Each fin of a target drone is a sandwich with a 6 mm core between two 0.3 mm aluminium faces, and one M5 screw near its root ties it to a post 10 mm wide. We need the piece inside the core that leads the faces' bending into that screw. Measured from the screw's axis, the wing's skin passes 12 mm below, and the fin's top is 293 mm above. A side gust loads the fin with 130 N, either way, 112 mm above the screw; a second screw further forward takes the twist. The faces are bonded on, outdoors, for the fin's life. Make 240 a year.

The gust gives 130 N × 112 mm = 14.6 N m at the screw. Foam would crush under the screw's head, so this piece is solid 6061-T6, 6 mm thick to fill the core's depth.

At the screw it is 52 mm wide. Less the 5.5 mm hole, the section is 281 mm³, and the stress 52 MPa against 240 at yield.

The faces pull and push with 14.6 N m / 6.3 mm = 2.3 kN. The piece therefore rises 59 mm above the screw, which gives about 2,100 mm² of bond on each side, at 1.1 MPa. It tapers to 20 mm at its head, because the moment passes into the faces on the way up.

The foot follows the wing's curve with a 1 mm gap. Being flat, it is laser-cut; the corners of its head are rounded, and it is anodised so that the bond lasts.

The model, in OpenSCAD:

```openscad
// Fin spar. It gathers the faces' bending moment, and the rear screw clamps it to the post.
// x runs aft from the drone's nose and y up the fin from the wing's chord plane, so the rear screw's axis is at (1892, 27).

$fn = 96;

HALF_SPAN = 1100;
TRAIL_X = 2080;
ROOT_Y = 364;
WING_WALL = 1.5;
LEAD_ROWS = [  // y, x of the leading edge
    [0, 880], [100, 930], [140, 970], [180, 1032], [233, 1112], [300, 1191], [375, 1264], [460, 1327], [700, 1498], [980, 1699],
    [1040, 1746], [1075, 1785], [HALF_SPAN, 1832]];
THICKNESS = 0.07;
FIN_CANT = 10;
FIN_CORE_T = 6;
FIN_SCREWS = [[1706, 37], [1892, 27]];
FIN_HOLE = 5.5;
FIN_SPAR_FOOT = 66;
FIN_SPAR_HEAD = 20;
FIN_SPAR_TOP = 86;

// Slope between row k and the next.
function rate(rows, k) =
    let (j = min(max(k, 0), len(rows) - 2))
    (rows[j + 1][1] - rows[j][1]) / (rows[j + 1][0] - rows[j][0]);

// Slope of the curve at a row, from the slopes on its two sides.
function tangent(a, b) = a * b > 0 ? 2 * a * b / (a + b) : 0;

// The value at one station, on a curve that passes through the rows and never overshoots them.
function curve(rows, at) =
    let (
        k = min(max(len([for (r = rows) if (r[0] <= at) r]) - 1, 0), len(rows) - 2),
        step = rows[k + 1][0] - rows[k][0],
        t = (at - rows[k][0]) / step,
        p = tangent(rate(rows, k - 1), rate(rows, k)),
        q = tangent(rate(rows, k), rate(rows, k + 1))
    )
    (1 + 2 * t) * pow(1 - t, 2) * rows[k][1] + t * t * (3 - 2 * t) * rows[k + 1][1]
        + t * (1 - t) * step * ((1 - t) * p - t * q);

function lead_x(y) = curve(LEAD_ROWS, abs(y));

// Half thickness of the symmetric four-digit section, as a share of the chord.
function naca(f) =
    5 * THICKNESS * (0.2969 * sqrt(max(f, 0)) - 0.126 * f - 0.3516 * pow(f, 2) + 0.2843 * pow(f, 3) - 0.1036 * pow(f, 4));

// Height of the wing's outer face.
function wing_z(x, y) =
    let (aft = max(x - lead_x(y), 0), chord = TRAIL_X - lead_x(y))
    chord * naca(aft / chord) + (WING_WALL - 0.3) * sqrt(1 - exp(-aft / 4));

// What the wing takes from the fin, along the spar's foot.
module fin_root() {
    x0 = FIN_SCREWS[1][0] - FIN_SPAR_FOOT;
    x1 = FIN_SCREWS[1][0] + FIN_SPAR_FOOT;
    line = [for (x = [x0 : 2 : x1]) [x, wing_z(x, ROOT_Y - 8) / cos(FIN_CANT) + 1]];
    polygon(concat(line, [[x1, -30], [x0, -30]]));
}

// The fin's spar about the rear screw, before its root is cut to the wing.
module fin_spar_face() {
    x = FIN_SCREWS[1][0];
    foot = FIN_SPAR_FOOT / 2;
    head = FIN_SPAR_HEAD / 2;
    offset(r = 4) offset(delta = -4)
        polygon([[x - foot, 2], [x + foot, 2], [x + head, FIN_SPAR_TOP], [x - head, FIN_SPAR_TOP]]);
}

linear_extrude(height = FIN_CORE_T)
    difference() {
        fin_spar_face();
        fin_root();
        translate(FIN_SCREWS[1]) circle(d = FIN_HOLE);
    }
```
